A bakery gripper has an 18 mm spigot, plain for 13.5 mm below its shoulder and then barbed for 3 mm, and needs a folding suction cup that pushes over it by hand and stays on. The cup lifts large buns of up to 100 g, flat or domed and at -30 to +170 °C, with 0.2 bar below atmosphere, and must give 15 mm in height. At rest it may be 45 mm wide and 60 mm tall, air needs a 10 mm clear way, and 50,000 are wanted each year.

A long plain spigot suits a sleeve. The bore is 16.5 mm, so it stretches 9% on the spigot, and it is 13.5 mm deep, so the barb comes out just past its end. There the inside opens to 20.5 mm and leaves a 2 mm ledge for the barb to catch. The sleeve's wall is 2.5 mm; a 24 mm bead round the outside thickens it to 3.75 mm just above the ledge.

Below are four crests of 30 mm with 1.0 mm flanks, which give 18 mm of stroke once the lip lies flat. The top hoop is 4.5 mm below the barb when the folds are open. Hoops in the roots and rims on the crests hold the folds round.

The 39.5 mm lip has ten low ribs underneath, which spread the vacuum on a flat bun and end 2.5 mm short of the edge. The cup is green food silicone, 45 Shore A, compression moulded on a core that strips out through the lip. For that, the inner grooves are no more than 1.5 times the 16.2 mm throat.

The part in build123d (millimetres):

```python
"""Sleeve cup."""

from math import radians, sin, tan
from typing import NamedTuple
from build123d import *

class Bellows(NamedTuple):
    """The folds and the lip of one cup. Slopes are in degrees from the floor."""
    crest_d: float  # over the rims
    rim_d: float  # section of the rim on each crest
    pitch: float  # from crest to crest
    flank: float  # slope of the folds
    lowest: float  # height of the lowest crest
    lip_d: float
    lip_slope: float
    lip_edge: float  # height of the lip's edge
    throat_d: float  # inside the hoops that back the roots of the folds
    stem: float = 0  # height of a straight band between the lip and the lowest fold


CRESTS = 4
WALL = 1.0  # of the flanks, which flex
ROOT_R = 0.6  # in the outer groove of a fold
CREST_R = 0.5  # in the inner groove of a fold
HOOP_H = 2.4  # a hoop inside each root keeps its fold round under vacuum, together with the rim
HOOP_R = 1
STRIP = 1.5  # inner groove over throat: the most that a hoop stretches as the cup is stripped off its core
BLEND_R = 0.5  # from a rim or hoop into its flanks
EDGE_R = 0.3  # edges of the necks
SOLE = 0.3  # width of the flat ring that a lip ends in
SLEEVE = Bellows(crest_d=30, rim_d=1.5, pitch=7.3, flank=36, lowest=10, lip_d=39.5, lip_slope=38, lip_edge=0.4, throat_d=16.2)
SLEEVE_HEIGHT = 50.5
SLEEVE_D = 21.5
SLEEVE_LENGTH = 12  # down to the bead
SLEEVE_BORE_D = 16.5
SLEEVE_BORE_DEPTH = 13.5
BEAD_D = 24
BEAD_H = 1.8  # its full width, above the cone that leads to the waist
BEAD_R = 0.8
WAIST_D = 22.5  # between the bead and the top fold
RIBS = 10
RIB_W = 2  # at the throat
RIB_H = 0.25  # at the throat
RIB_TIP_H = 0.1  # they sink toward the edge, so that a flattened lip still rests on its smooth band
SEAL_BAND = 2.5  # smooth lip outside the ribs


def slope(degrees):
    return tan(radians(degrees))


def crests(b):
    """Heights of the crests, from the lip up."""
    return [b.lowest + k * b.pitch for k in range(CRESTS)]


def roots(b):
    """(radius, height) where the outer faces meet under each crest: first lip and flank, then two flanks."""
    lip, flank = slope(b.lip_slope), slope(b.flank)
    lip_root = (b.lip_edge - b.lowest + lip * b.lip_d / 2 + flank * b.crest_d / 2) / (lip + flank)
    fold_root = (b.crest_d - b.pitch / flank) / 2
    return [(lip_root, b.lip_edge + lip * (b.lip_d / 2 - lip_root))] + [(fold_root, z - b.pitch / 2) for z in crests(b)[1:]]


def radial_wall(b):
    """A flank's wall, measured along the radius."""
    return WALL / sin(radians(b.flank))


def apex_r(b):
    """Radius at which the inner faces would meet behind a crest."""
    return b.crest_d / 2 - radial_wall(b)


def groove_r(b):
    """Radius of the floor of the inner groove behind a crest."""
    return STRIP * b.throat_d / 2


def groove(b, crest):
    """The lower and the upper corner of that floor."""
    half = (apex_r(b) - groove_r(b)) * slope(b.flank)
    return [(groove_r(b), crest - half, CREST_R), (groove_r(b), crest + half, CREST_R)]


def hoop(b, r, z):
    """The corners of the hoop inside the root at (r, z), from below. All hoops of a cup reach equally far in from their roots."""
    throat_r = b.throat_d / 2 + r - roots(b)[-1][0]
    foot_r = r - radial_wall(b) + HOOP_H / 2 / slope(b.flank)
    low, high = z - HOOP_H / 2, z + HOOP_H / 2
    return [(foot_r, low, BLEND_R), (throat_r, low, HOOP_R), (throat_r, high, HOOP_R), (foot_r, high, BLEND_R)]


def above_top_crest(b, d):
    """Height at which the top fold has narrowed to the diameter d."""
    return crests(b)[-1] + (b.crest_d - d) / 2 * slope(b.flank)


def underside(b, r):
    """Height of the lip's underside at radius r. The lip thins from its root to its edge."""
    sole_r, (foot_r, foot_z, _) = b.lip_d / 2 - SOLE, hoop(b, *roots(b)[0])[0]
    return foot_z * (sole_r - r) / (sole_r - foot_r)


def half_section(corners):
    """The face between the axis and a run of corners (radius, height, rounding), from the floor up."""
    corners = [(0, 0, 0), *corners, (0, corners[-1][1], 0)]
    with BuildSketch() as section:
        with BuildLine():
            FilletPolyline([c[:2] for c in corners], radius=[c[2] for c in corners], close=True)
        make_face()
    return section.sketch


def skin(b, neck):
    """The solid outside of a cup: lip, folds and the corners of its neck, with a rim blended on to each crest."""
    corners = [(b.lip_d / 2, 0, 0), (b.lip_d / 2, b.lip_edge, 0)]
    for (r, z), crest in zip(roots(b), crests(b)):
        corners += [(r, z, ROOT_R), (b.crest_d / 2, crest, EDGE_R)]
    if b.stem:
        r, z = roots(b)[0]
        out = b.stem / (slope(b.lip_slope) + slope(b.flank))
        corners[2:3] = [(r + out, z - out * slope(b.lip_slope), BLEND_R), (r + out, z + out * slope(b.flank), BLEND_R)]
    with BuildPart() as body:
        with BuildSketch(Plane.XZ) as section:
            add(half_section(corners + neck))
            with Locations([((b.crest_d - b.rim_d) / 2, z) for z in crests(b)]):
                Circle(b.rim_d / 2)
            fillet([v for v in section.vertices(Select.LAST) if v.X < b.crest_d / 2 - EDGE_R], BLEND_R)
        revolve(axis=Axis.Z)
    return body.part


def rib(b):
    """A rod with round ends, sunk aslant into the underside of a lip. What stands out of the lip is a rib."""
    rod_r = (RIB_W**2 / 4 + RIB_H**2) / (2 * RIB_H)
    root_r, root_z = roots(b)[0]
    inner, outer = (Vector(0, -r, underside(b, r)) for r in (root_r + RIB_W / 2, b.lip_d / 2 - SEAL_BAND - RIB_W / 4))
    into = (outer - inner).normalized().cross(Vector(1, 0, 0))
    inner, outer = inner + into * (rod_r - RIB_H), outer + into * (rod_r - RIB_TIP_H)
    middle, along = (inner + outer) / 2, (outer - inner).normalized()
    with BuildPart() as rod:
        with BuildSketch(Plane(middle, x_dir=along, z_dir=(1, 0, 0))):
            SlotCenterToCenter((outer - inner).length, 2 * rod_r)
            split(bisect_by=Plane.XZ)
        revolve(axis=Axis(middle, along))
        split(bisect_by=Plane.XY.offset(root_z), keep=Keep.BOTTOM)
    return rod.part


def air_way(b, neck, ribs=0):
    """The passage from the lip to the top opening; neck gives its corners from the top crest up."""
    # The inside follows the flanks at an even wall, with a hoop at each root and a shallow groove behind each crest
    corners = [(b.lip_d / 2 - SOLE, 0, 0)]
    for root, crest in zip(roots(b), crests(b)):
        corners += hoop(b, *root) + groove(b, crest)
    with BuildPart() as room:
        with BuildSketch(Plane.XZ):
            add(half_section(corners[:-1] + neck))
        revolve(axis=Axis.Z)
        if ribs:
            with PolarLocations(0, ribs):
                add(rib(b), mode=Mode.SUBTRACT)
    return room.part


def mouth(cup):
    """The edge of a cup's top opening: rounded, it leads the fitting in."""
    return cup.faces().filter_by(Plane.XY).sort_by(Axis.Z)[-1].inner_wires()[0].edges()


top, bead, ledge = SLEEVE_HEIGHT, SLEEVE_HEIGHT - SLEEVE_LENGTH, SLEEVE_HEIGHT - SLEEVE_BORE_DEPTH
waist_r = WAIST_D / 2 - WALL  # inside the waist
outside = [
    (WAIST_D / 2, above_top_crest(SLEEVE, WAIST_D), ROOT_R),
    (BEAD_D / 2, bead - BEAD_H, BEAD_R),
    (BEAD_D / 2, bead, BEAD_R),
    (SLEEVE_D / 2, bead, EDGE_R),
    (SLEEVE_D / 2, top, EDGE_R),
]
inside = [
    groove(SLEEVE, crests(SLEEVE)[-1])[1],
    (waist_r, crests(SLEEVE)[-1] + (apex_r(SLEEVE) - waist_r) * slope(SLEEVE.flank), ROOT_R + WALL),
    (waist_r, ledge, CREST_R),
    (SLEEVE_BORE_D / 2, ledge, EDGE_R),
    (SLEEVE_BORE_D / 2, top, 0),
]
with BuildPart() as cup:
    add(skin(SLEEVE, outside))
    add(air_way(SLEEVE, inside, RIBS), mode=Mode.SUBTRACT)
    fillet(mouth(cup), EDGE_R)

result = cup.part
```
